At the rear of a servo motor, a small magnet turns with the shaft in front of an angle sensor. This part carries the magnet. It must run true, stay put at 3000 rpm through quick reversals, and come off for service.

Take the shoulder at the root of the shaft's tail as zero. The steel tail is 7.98 mm across and 7 mm long. From 2.5 mm to its end it has a flat, 3.5 mm from the axis.

The magnet is a disc, 6 mm across and 2.5 mm thick, magnetised across its diameter. Its outer face belongs at 10.5 mm; the sensor's board begins at 12.5 mm. Nothing near the magnet may bend its field more than the shaft itself does. The hub turns inside an 18 mm hole in a plastic seat. Volume is 20,000 a year.

Brass does not disturb the field, and C360 cuts fast and cleanly from bar, so the hub is turned.

It is 10.5 mm long, which puts the magnet's face level with its end. The magnet sits in a pocket 6.1 mm across and 2.5 mm deep, with 0.05 mm all round for glue. The 8 mm bore ends at 7.2 mm. The ledge left between bore and pocket carries the magnet 1 mm clear of the steel tail. A 5 mm hole through the ledge lets air out as the hub goes on.

An M3 set screw at 5 mm bears on the flat with its whole end, and the hub can be taken off again. The outside diameter of 15 mm gives that thread 3.5 mm of wall. A screw 4 mm long then ends flush, since 3.5 + 4 = 7.5 mm, and the hub clears the seat's hole by 1.5 mm all round.

The model, in CadQuery:

```python
"""Encoder hub."""

import cadquery as cq

LEAD_IN = 0.5
TAIL_D = 8
HUB_D = 15
HUB_L = 10.5
HUB_BORE_L = 7.2
HUB_VENT = 5
SET_SCREW_M = 3
SET_SCREW_Z = 5
TARGET_T = 2.5
TARGET_POCKET_D = 6.1

HUB_BORE = [(TAIL_D / 2 + LEAD_IN, 0), (TAIL_D / 2, LEAD_IN), (TAIL_D / 2, HUB_BORE_L)]

pocket_r, pocket_z = TARGET_POCKET_D / 2, HUB_L - TARGET_T
hub = (
    cq.Workplane("XZ")
    .polyline([*HUB_BORE, (HUB_VENT / 2, HUB_BORE_L), (HUB_VENT / 2, pocket_z), (pocket_r, pocket_z), (pocket_r, HUB_L),
               (HUB_D / 2 - LEAD_IN, HUB_L), (HUB_D / 2, HUB_L - LEAD_IN), (HUB_D / 2, LEAD_IN), (HUB_D / 2 - LEAD_IN, 0)])
    .close()
    .revolve(360, (0, 0), (0, 1))
)
set_screw = cq.Workplane("YZ").center(0, SET_SCREW_Z).circle(SET_SCREW_M / 2).extrude(HUB_D)

result = hub.cut(set_screw)
```
